Two of these arms join an exoskeleton's hip brackets to the cross beam behind the wearer's waist; 100 are needed a year. Measure x outward from the wearer's middle, y backward from the hip axis, and z from the arm's mid-height, 134 mm above that axis. The hip bracket's seat lies at x = 180, in a slot 50.4 mm high and 6 mm deep, with M6 threads at y = ±15, z = ±15. The beam's seat lies at y = 114.5 in a like slot, and M6 screws come from behind at x = 47 and 77, z = ±15. A waist belt is screwed on inside at y = -50, z = ±15, with M4. Ahead of y = 20 the wearer needs everything inside x = 165. At each stride the hip loads the arm with up to 188 N m about the hip's lateral direction, both ways.

Along the wearer's side the 188 N m bends the arm on edge, which is easy. Across the back it twists it, and that decides the section. A strip 50 x 9.53 mm sees about 141 MPa of shear, or 244 MPa equivalent. 6061 yields near 275 MPa, and this load reverses at every stride. Even 7075-T6 bears only about 160 MPa reversed over 500 million cycles, and 244 MPa is half as much again: an arm of it could crack in use. So I took 42CrMo4 steel, quenched and tempered to at least 1000 MPa and painted against sweat. Polished, it bears about 450 MPa reversed; milled, about 325 MPa, a third more than the arm sees. The skin of rolled plate would bring that down to about 200 MPa, too little, so both faces are milled. Each arm weighs 1.0 kg, about 0.65 kg more than in 7075. Its fatigue life still has to be tested, above all at the beam's threaded holes, where the stress is higher.

The 50 mm height fills both slots with 0.4 mm of play. At the hip the slot's edges can take the moment along with the screws. At the beam the moment tips the arm off its seat, so there the screws hold it alone: 188 / (2 x 0.0425) = 2.2 kN on each of the two that pull hardest, which an M6 bears. One bend with an inside radius of 77 mm joins the two straights. The outer skin stretches by 4.77 / 81.8 = 5.8 per cent there. 7075-T6 this thick wants an inside radius of about 9 thicknesses, 86 mm, and could crack at 77; the steel takes it.

The blank is laser-cut and rolled. In steel the laser leaves a hard, brittle edge that could crack in the rolls, so the blank is cut 0.5 mm oversize all round, from 12 mm plate, and its edges and faces are milled to size before it is rolled. Rolling leaves the inside of the bend in tension, up to about half the yield stress or 450 MPa, and that would use up the margin in fatigue: 244 / 325 + 450 / 1000 = 1.2, where 1 is the limit. So the rolled arm is stress-relieved, about 50 °C below the temperature at which the steel was tempered, which keeps its strength. The holes are drilled afterwards in a jig, so the bend can't shift them. The hip screws are countersunk from inside, to lie flush toward the wearer. Beam and belt screws get threads in the arm itself. The corners are rounded to 4 mm. The model gives only the finished shape, not the oversize blank.

CAD program (FreeCAD, mm):

```python
"""Pelvic arm, of 42CrMo4 quenched and tempered to at least 1000 MPa, milled all over before it is rolled, and stress-relieved after."""

import math
import FreeCAD as App
import Part
from FreeCAD import Vector


def polar(radius, angle):
    return Vector(radius * math.cos(math.radians(angle)), radius * math.sin(math.radians(angle)), 0)


def pairs(xs, y):
    return [(x, way * y) for x in xs for way in (1, -1)]


HIP_HALF = 190
CLEAR = {3: 3.4, 4: 4.5, 5: 5.5, 6: 6.6}
SINK = 2.24  # ISO 10642 head, in diameters
LINK_T = 16
ARM_H = 50
ARM_T = 9.53
ARM_BEND_R = 77
ARM_FRONT = -60
ARM_BACK = 105
ARM_END = 34
ARM_SEAT = 6
ARM_SCREWS = pairs([-15, 15], 15)
BELT_SCREW_Y = -50
BEAM_SCREW_X = 62


def holes(part, points, diameter, depth, direction):
    return part.cut([Part.makeCylinder(diameter / 2, depth, point, direction) for point in points])


def countersunk(part, points, size, depth, direction):
    part = holes(part, points, CLEAR[size], depth, direction)
    return part.cut([Part.makeCone(SINK * size / 2, size / 2, (SINK - 1) * size / 2, point, direction) for point in points])


def bent(bend, radius, front, end, thickness, width, corner):
    """The strip as a solid, its width centred on Z."""
    base = bend - Vector(0, 0, width / 2)
    faces = []
    for r in (radius, radius + thickness):
        side, middle, back = [base + polar(r, angle) for angle in (0, 45, 90)]
        faces.append((Vector(side.x, front, side.z), side, middle, back, Vector(end, back.y, back.z)))
    inner, outer = faces
    profile = Part.Wire([
        Part.LineSegment(outer[0], outer[1]).toShape(),
        Part.Arc(outer[1], outer[2], outer[3]).toShape(),
        Part.LineSegment(outer[3], outer[4]).toShape(),
        Part.LineSegment(outer[4], inner[4]).toShape(),
        Part.LineSegment(inner[4], inner[3]).toShape(),
        Part.Arc(inner[3], inner[2], inner[1]).toShape(),
        Part.LineSegment(inner[1], inner[0]).toShape(),
        Part.LineSegment(inner[0], outer[0]).toShape(),
    ])
    strip = Part.Face(profile).extrude(Vector(0, 0, width))
    # the short edges across the thickness, at both ends
    return strip.makeFillet(corner, [e for e in strip.Edges if abs(e.Length - thickness) < 0.01])


def shifted(points, dx, dy=0):
    return [(x + dx, y + dy) for x, y in points]


ARM_X = HIP_HALF - LINK_T + ARM_SEAT - ARM_T
ARM_BEND = Vector(ARM_X - ARM_BEND_R, ARM_BACK - ARM_BEND_R, 0)


def inside(points):
    return [Vector(ARM_X, y, z) for y, z in points]


def make_pelvic_arm():
    outward, backward = Vector(1, 0, 0), Vector(0, 1, 0)
    part = bent(ARM_BEND, ARM_BEND_R, ARM_FRONT, ARM_END, ARM_T, ARM_H, 4)
    part = countersunk(part, inside(ARM_SCREWS), 6, ARM_T, outward)
    beam_screws = [Vector(x, ARM_BACK, z) for x, z in shifted(ARM_SCREWS, BEAM_SCREW_X)]
    part = holes(part, beam_screws, 6, ARM_T, backward)
    return holes(part, inside(pairs([BELT_SCREW_Y], ARM_SCREWS[0][1])), 4, ARM_T, outward)


result = make_pelvic_arm()
Part.show(result)
```
